We need the soft gripping length of a thumb extension, the part that touches what the wearer picks up. It surrounds a nylon stiffener that takes the bending. Measure from x = 0, the stiffener's front shoulder, along its axis toward the tip.

- Shoulder: 19.8 mm across. Behind it a rubber socket 24 mm across ends at x = 0; don't stand proud of it.
- Rod: 9.8 mm at x = 0, 7.2 at 52.7, 4.2 at 87.9, rounded off at x = 90. A 4.5 mm fillet, not counted in the 9.8, joins it to the shoulder. A 10 mm collar sits at x = 69 to 72. A 3 mm thick fin, x = 78 to 87, rises 8 mm from the axis toward the nail side.
- Foam tube on the rod: x = 6 to 69, 4.5 mm wall, slit toward the nail side. The rod spreads the slit about 55° open.
- A 1.6 mm pin must hold the rod's end central while this part is made.

The pad takes up to 17 N against two fingers, 11 mm from the tip. Indoor use; 100 a year.

Bending is the rod's job, so this part only has to be soft, grippy and impossible to pull off. That suits tinted silicone cast straight round the rod and its foam.

The body is 22 mm across, 1 mm inside the socket all round, and 100 mm long with a full dome. That puts 10 mm of rubber ahead of the rod's end. Over the foam the silicone is thinnest near the root: the foam is 9.25 mm in radius there, which leaves 1.75 mm. Toward the collar it grows to 3.6 mm.

Silicone fills the foam's slit behind the collar and closes round the fin, so it can neither slide off nor turn. The fin stays about 2.8 mm below the surface.

A flat 4.5 mm wide runs along the nail side. The centring pin leaves a 1.6 mm hole through the dome, to be plugged after casting.

The part in FreeCAD (millimetres):

```python
"""Thumb body."""

import math

import FreeCAD as App
import Part
from FreeCAD import Vector

THUMB_R, THUMB_LENGTH = 11, 100
STRIPE_WIDTH = 4.5
ROD_SHORT, ROD_TIP_D, ROD_WAIST = 10, 4.2, 0.6  # it ends this far short of the tip, and its two tapers meet at this share of its length
FOAM_START, FOAM_SHORT, FOAM_GRIP = 6, 31, 0.1
FOAM_GAPE = 55  # degrees that its slit opens halfway along the rod
COLLAR_D, COLLAR_THICK, COLLAR_SQUEEZE = 10, 3, 0.2
FIN_LENGTH, FIN_THICK, FIN_COVER, ROOT_FILLET, COLLAR_FILLET = 9, 3, 3, 4.5, 1.5
PILOT_D = 1.6
PILOT_DEPTH = 3
BEAM_ROOT, BEAM_WAIST, FOAM_WALL = 9.8, 7.2, 4.5
LAND_UNDER, LAND_LENGTH = 1.1, 1.2  # the body's mould closes on the thimble here, this much under the body's radius

X_AXIS = Vector(1, 0, 0)
ORIGIN = Vector(0, 0, 0)

land = THUMB_R - LAND_UNDER
rod_end = THUMB_LENGTH - ROD_SHORT
nose = rod_end - ROD_TIP_D / 2
rod_waist = ROD_WAIST * nose


def rod_radius(x):
    end, across = (0, BEAM_ROOT) if x < rod_waist else (nose, ROD_TIP_D)
    return (BEAM_WAIST + (across - BEAM_WAIST) * (x - rod_waist) / (end - rod_waist)) / 2


def rounded_path(corners):
    """Edges through the corners (x, z, fillet radius), from the first to the last."""
    points = [Vector(x, 0, z) for x, z, radius in corners]
    edges, start = [], points[0]
    for i in range(1, len(points) - 1):
        corner, radius = points[i], corners[i][2]
        if not radius:
            edges.append(Part.LineSegment(start, corner).toShape())
            start = corner
            continue
        back = (points[i - 1] - corner).normalize()
        ahead = (points[i + 1] - corner).normalize()
        inward = (back + ahead).normalize()
        half = back.getAngle(ahead) / 2
        reach = radius / math.tan(half)
        first, last = corner + back * reach, corner + ahead * reach
        middle = corner + inward * (radius / math.sin(half) - radius)
        edges.append(Part.LineSegment(start, first).toShape())
        edges.append(Part.Arc(first, middle, last).toShape())
        start = last
    edges.append(Part.LineSegment(start, points[-1]).toShape())
    return edges


def frame():
    """A rod, tapered so that the pinch strains it evenly."""
    collar = THUMB_LENGTH - FOAM_SHORT + COLLAR_THICK / 2 - COLLAR_SQUEEZE
    rear, front = collar - COLLAR_THICK / 2, collar + COLLAR_THICK / 2
    tip_r = ROD_TIP_D / 2

    # Rod, with a wide root and a collar ahead of the sleeve
    outline = rounded_path([
        (nose, tip_r, 0),
        (front, rod_radius(front), COLLAR_FILLET),
        (front, COLLAR_D / 2, 0),
        (rear, COLLAR_D / 2, 0),
        (rear, rod_radius(rear), COLLAR_FILLET),
        (rod_waist, BEAM_WAIST / 2, 0),
        (0, BEAM_ROOT / 2, ROOT_FILLET),
        (0, land, 0),
        (-LAND_LENGTH / 2, land, 0),
        (-LAND_LENGTH / 2, 0, 0),
        (rod_end, 0, 0),
    ])
    diagonal = tip_r * math.sqrt(0.5)
    tip = Part.Arc(Vector(rod_end, 0, 0), Vector(nose + diagonal, 0, diagonal), Vector(nose, 0, tip_r)).toShape()
    rod = Part.Face(Part.Wire(outline + [tip])).revolve(ORIGIN, X_AXIS, 360)

    # Fin, buried on the nail's side, which keeps the rubber from turning on the rod
    middle, half = nose - FIN_LENGTH / 2 - 1, FIN_THICK / 2
    left, right = middle - FIN_LENGTH / 2 + half, middle + FIN_LENGTH / 2 - half
    slot = Part.Wire([
        Part.LineSegment(Vector(left, -half, 0), Vector(right, -half, 0)).toShape(),
        Part.Arc(Vector(right, -half, 0), Vector(right + half, 0, 0), Vector(right, half, 0)).toShape(),
        Part.LineSegment(Vector(right, half, 0), Vector(left, half, 0)).toShape(),
        Part.Arc(Vector(left, half, 0), Vector(left - half, 0, 0), Vector(left, -half, 0)).toShape(),
    ])
    fin = Part.Face(slot).extrude(Vector(0, 0, THUMB_R - FIN_COVER))
    return rod.fuse(fin).removeSplitter()


def sleeve():
    """Slit foam tube between the rod's root and collar, which takes a sixth off the extension's weight. It keeps its wall as the rod spreads it,
    so it tapers like the rod, and the slit gapes toward the back. It is polyethylene: the sulphur in a rubber foam would stop the silicone's cure."""
    rod = [(x, rod_radius(x)) for x in (FOAM_START, rod_waist, THUMB_LENGTH - FOAM_SHORT)]
    points = [Vector(x, 0, r - FOAM_GRIP) for x, r in rod] + [Vector(x, 0, r + FOAM_WALL) for x, r in reversed(rod)]
    profile = Part.Face(Part.makePolygon(points + points[:1]))
    profile.rotate(ORIGIN, X_AXIS, FOAM_GAPE / 2)
    return profile.revolve(ORIGIN, X_AXIS, 360 - FOAM_GAPE)


def body_outside():
    """The body's outside: a round rod with a full dome, and a narrow flat along its back that makes the pale stripe."""
    r, length = THUMB_R, THUMB_LENGTH
    outline = Part.makePolygon([Vector(length, 0, 0), ORIGIN, Vector(0, r, 0), Vector(length - r, r, 0)])
    diagonal = r * math.sqrt(0.5)
    dome = Part.Arc(Vector(length - r, r, 0), Vector(length - r + diagonal, diagonal, 0), Vector(length, 0, 0)).toShape()
    body = Part.Face(Part.Wire(outline.Edges + [dome])).revolve(ORIGIN, X_AXIS, 360)
    flat = math.sqrt(r ** 2 - (STRIPE_WIDTH / 2) ** 2)
    return body.cut(Part.makeBox(length + 2, 2 * r, r, Vector(-1, -r, flat)))


stiffener, filler = frame(), sleeve()
pilot_length = ROD_SHORT + PILOT_DEPTH
pilot = Part.makeCylinder(PILOT_D / 2, 2 * pilot_length, Vector(THUMB_LENGTH - pilot_length, 0, 0), X_AXIS)

result = body_outside().cut(filler).cut(stiffener).cut(pilot).removeSplitter()
Part.show(result)
```
